In the drive end of a linear axis, a ring has to clamp two 32 mm bearings in their housing and carry the shaft seal. Datum: x inward from the housing's outer face.
- Housing: M36 x 1.5 thread, 9 deep; the 32 mm bearing bore begins at x = 11.5, and the outer ring's face lies at x = 12.
- Nothing may stand out beyond x = 0.
- Thrust: 4.3 kN peak against the ring, and up to 10.5 kN in an emergency stop.
- Seal 19 x 27 x 4, running on a 19 mm spacer between x = 7 and 12.
- A shaft lock nut, 21 mm across, sits inside the ring and is tightened last, with a socket 24.5 mm across.
- Dust outside, grease inside.
- Quantity: 300 a year.

Thread, clamping nose and seal seat must run true to each other, so all three are turned in one chucking. Free-cutting steel suits small-lot turning, and blackening protects it enough in a dry place.

The ring is 12 mm long, flush outside when its nose meets the bearing. The thread takes the first 7 mm. The nose is 31.5 mm, so it enters the bearing bore freely and presses on the outer ring alone. The 27 mm seal seat is cut 4.5 deep from that end. After edge breaks the nose bears between 27.6 and 30.9 mm, about 150 mm², so 10.5 kN gives 70 MPa.

A 25 mm bore lets the lock nut's socket through with 0.25 mm per side. Slots for a hook spanner would need a rim standing out of the housing, so four 2.5 mm holes, 4 deep on a 29.5 mm circle, take a face spanner.

The model, in OpenSCAD:

```openscad
// Bearing ring. Its z axis is the brief's x: from the outer face inward.

$fn = 96;

LEAD_IN = 0.5;  // half the chamfer at the thread's ends
EDGE_BREAK = 0.3;
PILOT_H = 2;
FIXED_X = 10;
RING_D = 36;
RING_THREAD_L = 7;
RING_NOSE_D = 31.5;
RING_BORE = 25;
RING_L = FIXED_X + PILOT_H;
// for a face spanner
RING_PIN_D = 2.5;
RING_PIN_L = 4;
RING_PIN_CIRCLE = 29.5;
SEAL_D = 27;
SEAL_SEAT_L = 4.5;
eps = 0.01;

// A flat-bottomed hole down from the origin.
module bore(d, depth, lead_in = 0) {
    translate([0, 0, -depth])
        cylinder(d = d, h = depth + eps);
    if (lead_in > 0)
        translate([0, 0, -lead_in])
            cylinder(r1 = d / 2, r2 = d / 2 + lead_in + eps, h = lead_in + eps);
}

// The outside, turned in one piece.
module blank() {
    r = RING_D / 2;
    nose_r = RING_NOSE_D / 2;
    c = 2 * LEAD_IN;
    rotate_extrude()
        polygon([
            [0, 0],
            [r - c, 0],
            [r, c],
            [r, RING_THREAD_L - c],  // M36 x 1.5
            [r - c, RING_THREAD_L],
            [nose_r, RING_THREAD_L],
            [nose_r, RING_L - EDGE_BREAK],
            [nose_r - EDGE_BREAK, RING_L],
            [0, RING_L]
        ]);
}

module ring() {
    difference() {
        blank();
        translate([0, 0, -eps])
            cylinder(d = RING_BORE, h = RING_L + 2 * eps);
        for (a = [0 : 90 : 270])
            rotate([0, 0, a])
                translate([RING_PIN_CIRCLE / 2, 0, -eps])
                    cylinder(d = RING_PIN_D, h = RING_PIN_L + eps);
        translate([0, 0, RING_L])
            bore(SEAL_D, SEAL_SEAT_L, EDGE_BREAK);  // H8
    }
}

ring();
```
